- Ties two sheet-metal bands together where they meet at the corner of a hot bonding table, and covers the joint between their front walls over part of its height.
- The two outer faces stand at 90°. Datum is the line where they would cross. Each wall stops 1.5 short of it, so the corner itself is open.
- Each wall has one M5 thread, 22 from the datum line and 63.5 above the bed. The wall is flat from 30 to 74 above the bed, and folds inward above and below that.
- The screws come in from outside. The bands are folded sheet, so allow for small errors in position.
- Surplus molten indium at about 200 °C can run over the part. It must stay clean: no copper, zinc or paint.
- There is no load beyond holding the bands in line.
- Four corners a table, 80 parts a year.

An angle of 1.5 mm stainless sheet, laser-cut and folded once, is enough to hold two light bands in line. Bare 304 keeps the indium clean.

The legs are 52 long outside and 25 high. Each reaches 28.5 past its screw, so it lies along the wall and keeps the two bands square to each other.

The part lies on the outer faces, which puts its own corner 1.5 further out. The holes are therefore 23.5 from that corner. They are 6 across for M5 screws, and this half millimetre each way takes up errors in the folded bands.

The fold has an inside radius of 1.5. It would foul a sharp corner, but the walls stop 1.5 short, and the radius fits in that opening.

The part stands from 51 to 76 above the bed, so its top edge is 2 past the flat. The wall folds inward there, and the edge stands about 0.3 clear of it.

Both holes are at mid-height and both legs are equal. One part then fits all four corners, either way up.

CAD program (CadQuery, mm):

```python
"""Corner cleat.

The origin is the part's own outer corner at mid-height, 63.5 above the bed.
X is upright on the table; the line where the walls' outer faces cross is at y = z = 1.5.
"""

import cadquery as cq

SHEET = 1.5
BAND_OUT = 25
CLEAT_L = 52
CLEAT_H = 25
CLEAT_SCREW_OUT = 3
CLEAT_HOLE = 6

screw = BAND_OUT + SHEET - CLEAT_SCREW_OUT
bend = 2 * SHEET  # outside radius of the fold

cleat = (
    cq.Workplane("YZ")
    .moveTo(0, CLEAT_L)
    .lineTo(0, bend)
    .tangentArcPoint((bend, 0), relative=False)
    .lineTo(CLEAT_L, 0)
    .lineTo(CLEAT_L, SHEET)
    .lineTo(bend, SHEET)
    .tangentArcPoint((SHEET, bend), relative=False)
    .lineTo(SHEET, CLEAT_L)
    .close()
    .extrude(CLEAT_H / 2, both=True)
)

# one screw hole in each leg
cleat = cleat.cut(cq.Workplane("XY").center(0, screw).circle(CLEAT_HOLE / 2).extrude(SHEET))
cleat = cleat.cut(cq.Workplane("XZ").center(0, screw).circle(CLEAT_HOLE / 2).extrude(-SHEET))

result = cleat
```
